Here's a cover for the battery module of a light-emitting play ball. It slides over three AAA cells and their frame. Take the underside of the frame's head as zero and measure down the axis, in mm. The cells and contacts reach 14.5 from the axis, down to about 52. The frame ends in a flat boss at 61.3, with an M2.5 thread on the axis and a recess in its face, 4.8 across and 0.4 deep, for a clip of 4.5 x 0.3. The whole module drops into a well in the ball, 35.2 across at the top, 33.8 at its floor, which lies at 66.0.

Four emitters at about 55 shine outward at 940 nm, and their light has to get through. The cover must open only with a screwdriver, and its screw has a 5 mm head, 2.1 high, with a clip behind the cover so that it can't get lost. When the ball is kicked, cells of 11.5 g each are thrown against the wall. 100,000 a year.

A deep plain cup does everything asked: it shuts in the cells, keeps them in their cradles and leaves the emitters a clear view all round. Clear polycarbonate passes 940 nm and takes the knocks of the cells.

The cup is 33 mm across at its mouth and 62.5 mm long, with a 1.4 mm wall. A draw that deep needs taper to come off its core, so it narrows by 0.55° a side to about 31.8 mm at the floor. That still clears the contacts inside and leaves about 1 mm to the well outside.

The floor rests on the frame's boss, so the screw clamps it directly and doesn't bend it. A 2.7 mm hole lets the M2.5 thread through, and the clip behind the floor then holds the screw. Its head ends 1.2 mm above the bottom of the well. The floor's edge is rounded to 3 mm, which guides the module into the ball.

The part in build123d (millimetres):

```python
"""Module battery cover. z runs up the axis; the underside of the frame's head, from which the brief measures down, is at z = 60.2."""

import math
from build123d import *

CAPTIVE_CLEAR = 2.7
CARRIER_TOP = 60.2
CARRIER_END = -1.1
COVER_D = 33.0
COVER_WALL = 1.4
COVER_END = CARRIER_END - COVER_WALL


def tan(degrees):
    return math.tan(math.radians(degrees))


def outline(points, z=0.0, inset=0.0):
    """A closed wire through (x, y) or (x, y, corner radius), anticlockwise, moved in by inset (one number, or one for each edge)."""
    count, corners = len(points), []
    insets = inset if isinstance(inset, list) else [inset] * count
    for k, point in enumerate(points):
        before, here, after = (Vector(*points[(k + j) % count][:2], z) for j in (-1, 0, 1))
        a, b = (here - before).normalized(), (after - here).normalized()
        turn = a.cross(b).Z
        here += (b * insets[k - 1] - a * insets[k]) / turn
        if len(point) < 3 or not point[2]:
            corners.append([here])
            continue
        r, half = max(point[2] - math.copysign(1, turn) * insets[k], 0.1), math.acos(a.dot(b)) / 2
        corners.append([here - a * r * math.tan(half), here + (b - a).normalized() * r * (1 / math.cos(half) - 1), here + b * r * math.tan(half)])
    edges = []
    for corner, following in zip(corners, corners[1:] + corners[:1]):
        edges += [Edge.make_three_point_arc(*corner)] if len(corner) == 3 else []
        edges.append(Edge.make_line(corner[-1], following[0]))
    return Wire(edges)


def post(x, y, z0, z1, d, draft=0.0):
    """A round post or hole of diameter d at z0; it narrows toward z1 by the draft."""
    base, high = Plane((x, y, z0), z_dir=(0, 0, z1 - z0)), abs(z1 - z0)
    return Solid.make_cone(d / 2, d / 2 - high * tan(draft), high, base) if draft else Solid.make_cylinder(d / 2, high, base)


def lathe(points):
    """The section of a round piece, from (radius, z) or (radius, z, corner radius), anticlockwise."""
    return Plane.XZ * Face(outline(points))


def cover_section(depth):
    r, top, foot = COVER_D / 2 - depth, CARRIER_TOP - 0.2, COVER_END + depth
    return lathe([(0, foot), (r - (top - foot) * tan(0.55), foot, 3 - depth), (r, top), (0, top)])


with BuildPart() as cover:
    revolve(cover_section(0), Axis.Z)
    revolve(cover_section(COVER_WALL), Axis.Z, mode=Mode.SUBTRACT)
    add(post(0, 0, COVER_END, CARRIER_END, CAPTIVE_CLEAR), mode=Mode.SUBTRACT)

result = cover.part
```
